The belly of a drone's foam tail has an opening 122 mm long and 32 wide, narrowing to 24 over its last 39 mm. Design the removable cover that closes it flush and brings both elevator servos out with it. M3 nuts are fixed in the foam 7 mm ahead of the opening and 7 behind it, on the centre line. Inside, the servos sit on an upright plate 3 mm thick with two tabs 16 long and 3 deep, centred 18 and 67 aft of the opening's front edge. With both elevators driven the same way, the pushrods pull with 54 N together, 45 mm above the cover. It faces the ground in the open air, and 400 are needed each year.

What looks like a lid is really the servos' mount, so it has to be stiff and take glue. I use 3 mm plywood, laser cut and painted white against damp.

The cover is 150 mm long, 40 wide at the front and 30 at the rear. It laps the opening by 14 mm at each end, where the screws are, and by 3 to 4 mm along the sides, which only need a seat.

Two 3.4 holes, 136 apart, take the screws. The rods' 54 N at 45 mm height tips the cover with 2.4 N m, which is 18 N at a screw. Washers spread that on the wood.

Two slots of 16.2 x 3.2 receive the servo plate's tabs. Since the tabs are as deep as the sheet is thick, they finish flush outside and glue through the full thickness.

CAD program (CadQuery, mm):

```python
"""Tail cover. y = 0 is its front edge, 14 ahead of the opening's, and y points forward; z = 0 is its outside."""

import cadquery as cq

KEEL_THICK = 3
PLY = 3
TRAY_COVER = [(20, 0), (19, -97), (15, -150)]
TRAY_SCREWS = (-7, -143)
TRAY_TABS = ((-24, -40), (-73, -89))


def both_sides(half):
    return [*half, *((-x, y) for x, y in reversed(half))]


cover = (
    cq.Workplane("XY")
    .polyline(both_sides(TRAY_COVER))
    .close()
    .pushPoints([(0, y) for y in TRAY_SCREWS])
    .circle(1.7)
    .extrude(PLY)
)
for front, rear in TRAY_TABS:
    cover = cover.cut(
        cq.Workplane("XY")
        .center(0, (front + rear) / 2)
        .rect(KEEL_THICK + 0.2, front - rear + 0.2)
        .extrude(PLY)
    )

result = cover
```
